Each glass laser tube lies in two saddles above a sheet-metal shelf. This part stands between saddle and shelf and lets the tube be aligned.

- Shelf: a slot 61.5 long and 5.5 wide, across the tube. The part slides 5 either way along it from the middle.
- Saddle: a flat underside, 15 wide, nominally 16 above the shelf, with two M5 threaded holes 10 either side of the middle.
- Height adjusts by 4 up or down, and a little tilt across the tube is welcome.
- All adjusting and locking is done from under the shelf, through the slot.
- Load: up to 50 N from the water-filled tube, plus the clamping force.
- Dry indoor bay.
- Yearly need: 1200.

Height is set by pushing and pulling. Two M5 set screws at ±23 push the saddle up. Two M5 screws from under the shelf pass through 5.5 holes at ±10 and pull it down, which locks height and sideways position together. Turning the set screws unequally tilts the saddle. With the foot shifted 5, the outer screw reaches 30.5 from the slot's middle, just inside its end at 30.75, so a key still gets to it.

The foot is a piece of 20 x 8 flat bar in 6061-T6, sawn to 80 and drilled and tapped in a jig. At 80 long it covers the slot at both ends of its shift. Eight millimetres gives the set screws good thread, and leaves 4 under the saddle at its lowest. It also limits the clamping force, since the pull screws press the foot up 13 inside the set screws, which press it down. Tightened to 2 N m, each pull screw gives about 2000 N, and so 26 N m of bending. Across a 5.5 hole the section modulus is 14.5 x 8² / 6 = 155 mm³, which makes 168 MPa against a yield of 240. The 5.5 N m usual for an M5 screw would make about 460 MPa and bend the foot for good, so the pull screws are tightened to 2 N m and no more. It is anodised with the threads masked.

The part in CadQuery (millimetres):

```python
"""Saddle foot. Slides on the shelf over its slot, and carries the saddle on two jack screws."""

import cadquery as cq

LEFT, RIGHT = SIDES = (-1, 1)
CLEAR = {3: 3.4, 4: 4.5, 5: 5.5, 6: 6.6, 8: 9, 16: 17.5}  # ISO 273 clearance holes
SADDLE_FOOT = (80, 8, 20)
PULL_SCREW = 10
JACK_SCREW = 23

length, t, w = SADDLE_FOOT
foot = (
    cq.Workplane("XY")
    .rect(w, length)
    .extrude(t)
    .faces(">Z")
    .workplane(origin=(0, 0, t))
    .pushPoints([(0, s * PULL_SCREW) for s in SIDES])
    .hole(CLEAR[5])
    .faces(">Z")
    .workplane(origin=(0, 0, t))
    .pushPoints([(0, s * JACK_SCREW) for s in SIDES])
    .hole(5)
)

result = foot
```
